Six of the head's cylinders are held at their base by the same kind of pin: 360 a year.

Measure from the outer face of the first support plate. The supports are two plates 12.7 thick with welded bosses, bored to 30; they fill 0 to 43.2 and 84.2 to 127.4. Between them sits the cylinder's eye, with a hardened bush 40 long and 30 in bore. On the first outer face there is a welded stop, 4.8 high and 36 wide, whose flat side is 17.5 from the pin's axis. Two of the six pins go in through a hole of 48 in another plate, whose far side is 95 in front of the first outer face. Once the feed unit hangs on the head, the hub that it folds on and the plates that carry this hub stand in front of that hole, the nearest 102 from the first outer face.

The hardest-worked cylinder pushes with 109 kN at peak, and its eye rocks under that load. The pin may neither turn nor creep out. A mechanic must be able to pull it at the roadside, from the stop's side.

The bush should wear and the pin stay still, so the pin has a head with a flat against the stop. It is turned from 42CrMo4, induction-hardened where it works, and ground to 29.92 for the 30 bores.

The head is 44 across and 5 thick. Its flat lies 17 from the axis, which leaves 0.5 to the stop. In its middle is a hole tapped M12, 20 deep and drilled 25 deep from the head's face.

At the far end, a groove of 28.6 takes a standard circlip for 30 shafts. It begins 0.5 beyond the second plate, so the ring goes on without force, and 7 of pin stands past the plates. With the ring off, the pin comes out by its head. The head lies flat on the plate, and in a plain recess a puller would find no hold, so it pulls on the M12 thread. The hole ends about 23 inside the first outer face, well short of the shear plane at 43.2.

For the two pins behind the hole of 48, the thread is not enough. A pin must travel 134 to leave the plates, but there its head meets the fold hub's plates after 97, and a straight puller has no room. As drawn, these two come out only with the feed unit taken off, so they miss the roadside need. The head must be redrawn to leave their way clear: 140 in front of the first outer face for the pin, and the puller's length beyond that.

In double shear, 109 kN makes 54,500 / 703 = 78 MPa. For bending, the bosses are taken to support only at their faces, 41 apart: 54.5 kN × 10.5 mm = 572 N m, or 217 MPa. Quenched and tempered 42CrMo4 has ample reserve for that.

The part in CadQuery (millimetres):

```python
"""Base pin. Z = 0 is the outer face of the first support plate. The head stands up to +Z and the shank runs to -Z, so the brief's measures into the plates are negative here."""

import cadquery as cq

T13 = 12.7
EYE_PIN = 30
PIN_PLAY = 0.08
END_PLAY = 0.5
BAY = 102
HEAD_FLAT = 17
PIN_TAIL = 7

grip = BAY + 2 * T13
head = 5
lead = 1
groove, width = 28.6, 1.6

# A headed pin with a DIN 471 groove and lead-in chamfers at both ends
r = (EYE_PIN - PIN_PLAY) / 2
head_r = (EYE_PIN + 14) / 2
end = -grip - PIN_TAIL
groove_top = -grip - END_PLAY
pin = (
    cq.Workplane("XZ")
    .polyline([
        (0, end),
        (r - lead, end),
        (r, end + lead),
        (r, groove_top - width),
        (groove / 2, groove_top - width),
        (groove / 2, groove_top),
        (r, groove_top),
        (r, 0),
        (head_r, 0),
        (head_r, head - lead),
        (head_r - lead, head),
        (0, head),
    ])
    .close()
    .revolve(360, (0, 0), (0, 1))
)

# M12 for a puller
thread, depth, thread_depth, pitch = 12, 25, 20, 1.75
drill_r = (thread - pitch) / 2
puller_hole = (
    cq.Workplane("XZ", origin=(0, 0, head))
    .polyline([
        (0, 0),
        (thread / 2, 0),
        (thread / 2, -thread_depth),
        (drill_r, -thread_depth),
        (drill_r, -depth),
        (0, -depth - 0.6 * drill_r),
    ])
    .close()
    .revolve(360, (0, 0), (0, 1))
)

# A flat on the head keeps the pin from turning
flat = cq.Workplane("XY", origin=(HEAD_FLAT, 0, 0)).box(
    EYE_PIN - HEAD_FLAT, 2 * EYE_PIN, head, centered=(False, True, False)
)

result = pin.cut(puller_hole).cut(flat)
```
